Design the plate that keeps a loose hammer wedge in its chamber and aims the inlet water at it. Datum: floor under the inlet's centre, x forward, z up.

The wedge rocks 8.5° each way about a 45° line, from an apex at x 71.3, z 106.3. Its curved end has 85 mm radius and is 46.6 mm wide. The chamber is 50.6 mm wide at z 17 and narrows 0.8° a side upward. Inside, its rear wall is at x −24 at z 57 and its front wall at x 39. A boss for a 2.9 × 9.5 mm screw faces down at x −18.5, z 57. At the front, a slot between z 13 and z 17 runs on under the front wall to x 42.

Two 26 mm ducts lead on from the chamber. Debris of 16 mm must pass, and the wedge must start unaided. If the opening chokes, 0.3 bar lifts the plate. It goes in from below. Pool water; 30,000 a year.

The plate follows what it has to reach: a shelf at z 57 under the boss, a 45° slope 2 mm off the wedge's end, and a toe that slips under the front wall. One screw and the trapped toe hold it.

The window is 19 mm wide. That passes 16 mm debris but is narrower than the 26 mm ducts, so its jet lowers the pressure on the wedge's open side. It lies off centre toward the front, so that the wedge does not balance at rest.

Choked at 0.3 bar, a plain 3 mm strip with 31 mm of width left beside the window, over a 70 mm span, would bow about 3 mm and jam the wedge. Two 1.8 mm gussets across the knee, 20 mm either side of centre, stiffen it. They are 7 mm deep at the knee but run out to nothing toward the toe, so by the same sum, taken step by step along the span, the plate still bows about 1.1 mm, still to be tested. A 1.2 mm gap would have only 0.1 mm left, too little to keep the wedge free. The slope is therefore set 2 mm off the wedge's end, which leaves 0.9 mm and still keeps the wedge in its notch.

It is moulded in ASA in a plain two-part tool whose parting follows the underside.

The model, in CadQuery:

```python
"""Baffle. The plate that keeps the flapper (the hammer wedge) in its notch and narrows the inlet. Its toe is trapped in the slot under the front wall"""

from math import cos, radians, sin, tan
import cadquery as cq

DRAFT = 1
LEAN = 45
PIVOT = cq.Vector(84, 0, 119)
FLANGE_Z = (17, 20.5)
NOTCH_ALONG = -18
ROOM_DRAFT = 0.8
ROOM_FRONT = 39
SCREW_HOLE_D = 3.2
BAFFLE_SCREW_X = -18.5
FLAPPER_R = 85
BAFFLE_T, BAFFLE_GAP, BAFFLE_SHELF, BAFFLE_HALF = 3, 2, 57, 25  # the gap leaves the flapper free when the choked plate bows about 1.1 mm
BAFFLE_WINDOW, BAFFLE_WINDOW_HALF = (-12, 31), 9.5  # narrower than the ducts, so that its jet draws the flapper off its seat; off centre, so that it starts
BAFFLE_RIB_X, BAFFLE_RIB_Y, BAFFLE_RIB_T = (-15, 31), 20, 1.8
TOE_HALF, TOE_X, HEEL_T = 8, 41, 2
COVER_Z = (10.5, 13)


def slope(angle):
    return tan(radians(angle))


def polar(r, angle):
    return r * cos(radians(angle)), r * sin(radians(angle))


def leaning(origin, angle):
    """A plane whose z rises forward at that angle to the floor, and whose y is the product's."""
    c, s = polar(1, angle)
    return cq.Plane(origin, xDir=(s, 0, -c), normal=(c, 0, s))


TUBES = leaning(PIVOT, LEAN)


def at(along, over=0, y=0):
    return TUBES.toWorldCoords((-over, y, along))


def baffle_line(under):
    """A line through the baffle as (x, z), so far under its upper face: shelf, slope along the flapper's end, and toe."""
    slant = at(NOTCH_ALONG - FLAPPER_R - BAFFLE_GAP - under)
    levels = (BAFFLE_SHELF - under, FLANGE_Z[0] - under)
    return [(-40, levels[0]), *[(slant.x + (slant.z - z) * slope(LEAN), z) for z in levels], (TOE_X + 5, levels[1])]


def baffle_rib():
    """A gusset across the baffle's knee, so that suction does not bow the plate onto the flapper"""
    knee_x, knee_z = baffle_line(BAFFLE_T)[1]
    back, front = [cq.Vector(x, 0, knee_z - max(x - knee_x, 0) * slope(LEAN)) for x in BAFFLE_RIB_X]
    edge = front - back
    under_plate = (
        cq.Workplane("XZ")
        .polyline([*baffle_line(BAFFLE_T / 2), (TOE_X, 0), (-TOE_X, 0)])
        .close()
        .extrude(BAFFLE_RIB_T, both=True)
    )
    return (
        cq.Workplane(cq.Plane((back + front) * 0.5, xDir=edge, normal=edge.cross(cq.Vector(0, 1, 0))))
        .rect(edge.Length, BAFFLE_RIB_T)
        .extrude(4 * BAFFLE_T, taper=-1.5 * DRAFT)
        .intersect(under_plate)
    )


sole = FLANGE_Z[0] - BAFFLE_T
back, front = BAFFLE_SCREW_X - 5.8, ROOM_FRONT - 6

outline = (
    cq.Workplane("XY", origin=(0, 0, sole))
    .moveTo(back + 8.5, BAFFLE_HALF)
    .threePointArc((back, 0), (back + 8.5, -BAFFLE_HALF))
    .lineTo(front, -BAFFLE_HALF)
    .lineTo(TOE_X, -TOE_HALF)
    .lineTo(TOE_X, TOE_HALF)
    .lineTo(front, BAFFLE_HALF)
    .close()
    .extrude(BAFFLE_SHELF, taper=ROOM_DRAFT)
)
window = (
    cq.Workplane("XY", origin=(sum(BAFFLE_WINDOW) / 2, 0, BAFFLE_SHELF))
    .placeSketch(
        cq.Sketch().rect(BAFFLE_WINDOW[1] - BAFFLE_WINDOW[0], 2 * BAFFLE_WINDOW_HALF).vertices().fillet(7)
    )
    .extrude(sole - BAFFLE_SHELF, taper=ROOM_DRAFT)
)
screw_hole = (
    cq.Workplane("XY", origin=(BAFFLE_SCREW_X, 0, 0))
    .circle(SCREW_HOLE_D / 2)
    .extrude(BAFFLE_SHELF + 1)
)
heel = (
    cq.Workplane("XY", origin=(TOE_X - HEEL_T, 0, sole))
    .rect(HEEL_T, 2 * TOE_HALF - 2)
    .extrude(COVER_Z[1] + 0.2 - sole, taper=DRAFT)
)

baffle = (
    cq.Workplane("XZ")
    .polyline([*baffle_line(0), *baffle_line(BAFFLE_T)[::-1]])
    .close()
    .extrude(BAFFLE_HALF + 1, both=True)
    .intersect(outline)
    .cut(window)
    .cut(screw_hole)
    .union(heel)
)
for y in (-BAFFLE_RIB_Y, BAFFLE_RIB_Y):
    baffle = baffle.union(baffle_rib().translate((0, y, 0)))

result = baffle
```
